- Job: keep a swinging handle from dragging round the hand knob that sets blade pressure on garden shears. One lies on the handle and one under the knob, with a disc spring between them.
- Bolt: 7.86 mm diameter with two flats 6.2 mm apart. The washer slides along it but must not turn.
- Handle: the lower washer lies in a round recess 17.6 mm across, and the handle turns beneath it.
- Disc spring: 16 mm outside, 8.2 mm bore; its rims bear on the washers.
- Knob: a hub 14 mm across bears on the upper washer.
- Force: 155 N, up to 550 N in a hard cut.
- Greased, but rain gets in.
- Two per product, 100,000 a year.

This is a flat part wanted in large numbers, so it is pierced and blanked from DC01 steel in one stroke, tumbled to take off the burr, and zinc plated.

The hole is an 8 mm circle cut off by two flats 6.35 mm apart. That leaves 0.15 mm over the bolt's flats: the washer slides freely but can turn only slightly before it locks.

The outside is 17 mm. It carries the whole 16 mm rim of the disc spring and still clears the 17.6 mm recess.

In a hard cut the handle drags on the washer with about 550 x 0.25 x 6 = 825 N·mm. The 1.5 mm thickness passes this to the bolt's flats.

Both faces are alike, so the washer fits either way up and in both places.

The part in CadQuery (millimetres):

```python
"""Keyed washer. Its hole fits the bolt's flats."""

import cadquery as cq

PIVOT_D = 8
FLATS_AF = 6.2
KEY_PLAY = 0.15
WASHER_OD = 17
WASHER_T = 1.5

key = (
    cq.Workplane("XY")
    .circle(PIVOT_D / 2)
    .extrude(WASHER_T)
    .intersect(
        cq.Workplane("XY")
        .rect(FLATS_AF + KEY_PLAY, PIVOT_D + 1)
        .extrude(WASHER_T)
    )
)

washer = cq.Workplane("XY").circle(WASHER_OD / 2).extrude(WASHER_T).cut(key)

result = washer
```
